A carrying strap has to be joined to a camera at both ends by a link that swings. On the camera side the link runs in a curled metal clip, 11.5 mm wide with a 1.6 mm bore, which is already closed and screwed down. On the other side a leather strap, 11.5 mm wide and 1.2 mm thick, is folded round it. The camera weighs up to 7.5 N. Lifted by the middle of a nearly flat strap, it puts about 15 N into each link. Nothing may snag fingers or wear the leather. Plan for two per camera, 120,000 a year.

The clip is closed before the link arrives, so the link must open, thread in and close again. I bend it from 1.4 mm brass wire, which takes that cold, and nickel plate it. The wire has 0.2 mm of play in the 1.6 mm curl.

It is a rectangle, 15.5 x 6.5 mm on the wire's centre line, with corners of 1.6 mm radius. That leaves 12.3 mm of straight bar on each long side, enough for the 11.5 mm clip and strap to lie flat without climbing the corners.

The ends meet in the middle of the clip's bar with a 0.2 mm gap. There the curl hides them, and the leather runs only on unbroken wire.

The gap leaves each half of the clip's bar held at one end only. Its 7.5 N acts about 4.9 mm from the side of the loop, which gives 37 N mm, or 136 MPa in 1.4 mm wire. Hard-drawn brass carries that with room for jerks.

CAD program (FreeCAD, mm):

```python
"""Handle loop."""

import math

import FreeCAD as App
import Part
from FreeCAD import Vector

LOOP_L = 6.5
LOOP_W = 15.5
LOOP_R = 1.6
LOOP_GAP = 0.2
LOOP_WIRE = 1.4

w = LOOP_W / 2
x = w - LOOP_R
top = -LOOP_R
bottom = -LOOP_L + LOOP_R
d = LOOP_R * math.sqrt(0.5)

start = Vector(LOOP_GAP / 2, 0, 0)
end = Vector(-LOOP_GAP / 2, 0, 0)

path = Part.Wire([
    Part.makeLine(start, Vector(x, 0, 0)),
    Part.Arc(Vector(x, 0, 0), Vector(x + d, top + d, 0), Vector(w, top, 0)).toShape(),
    Part.makeLine(Vector(w, top, 0), Vector(w, bottom, 0)),
    Part.Arc(Vector(w, bottom, 0), Vector(x + d, bottom - d, 0), Vector(x, -LOOP_L, 0)).toShape(),
    Part.makeLine(Vector(x, -LOOP_L, 0), Vector(-x, -LOOP_L, 0)),
    Part.Arc(Vector(-x, -LOOP_L, 0), Vector(-x - d, bottom - d, 0), Vector(-w, bottom, 0)).toShape(),
    Part.makeLine(Vector(-w, bottom, 0), Vector(-w, top, 0)),
    Part.Arc(Vector(-w, top, 0), Vector(-x - d, top + d, 0), Vector(-x, 0, 0)).toShape(),
    Part.makeLine(Vector(-x, 0, 0), end),
])

profile = Part.Wire([Part.makeCircle(LOOP_WIRE / 2, start, Vector(1, 0, 0))])

result = path.makePipeShell([profile], True, False)
Part.show(result)
```
